A 12 mm window in the operating panel of a 12 kV cabinet must show green while the switch is open and red once its shaft has turned 50° anticlockwise. The window lies 40 mm from the shaft's axis, at 120° from the right-hand horizontal; behind it move two coloured steel pegs, 16 mm across and 25 mm long, each with a 6.04 mm spigot 5 mm long. Design the carrier that joins these pegs to a 32 mm steel hub on the 20 mm shaft, clear of a 32 mm handle socket centred 85 mm to the left. The shaft turns at about 3 / 0.209 = 14 rad/s and stops abruptly; conditions are damp, and the yearly quantity is 600.

The colour in the window has to come straight from the shaft, so the pegs ride on a rigid plate with no link or spring that could fail and show the wrong state. It is laser cut from 5 mm S235, the length of the pegs' spigots, and welded to the hub.

Two arms point at 120° and 70°, so the 50° turn puts the second peg exactly where the first one was. Their holes are 2 x 40 x sin 25° = 34 mm apart, which keeps the hidden peg well outside the 12 mm window.

Each arm tapers from 44 mm round the shaft to 20 mm at its tip. The wide end leaves a 6 mm ledge round the hub for the weld, and the narrow one keeps 7 mm of metal round the peg's hole. The tips reach 50 mm from the axis and pass the handle socket with 19 mm to spare.

The 6 mm holes are reamed, because the pegs are held by their press fit alone when the shaft stops. The 20.2 mm bore just clears the shaft. Zinc plating follows welding.

CAD program (OpenSCAD, mm):

```openscad
// Flag plate.

$fn = 96;
eps = 0.01;

PLATE = 5;
FRONT_JOURNAL = 20;
MAIN_SWING = 50;
FLAG_R = 40;
MAIN_WINDOW = 120;

function polar(radius, angle) = radius * [cos(angle), sin(angle)];

MAIN_FLAGS = [for (turn = [0, MAIN_SWING]) polar(FLAG_R, MAIN_WINDOW - turn)];

// Two circles and their tangents: a lever, a link or a slot.
module arm(start, end, d, end_d) {
    hull() {
        translate(start) circle(d = d);
        translate(end) circle(d = end_d);
    }
}

difference() {
    linear_extrude(PLATE)
        for (flag = MAIN_FLAGS)
            arm([0, 0], flag, 44, 20);

    translate([0, 0, -eps])
        cylinder(d = FRONT_JOURNAL + 0.2, h = PLATE + 2 * eps);

    for (flag = MAIN_FLAGS)
        translate([flag.x, flag.y, -eps])
            cylinder(d = 6, h = PLATE + 2 * eps);
}
```
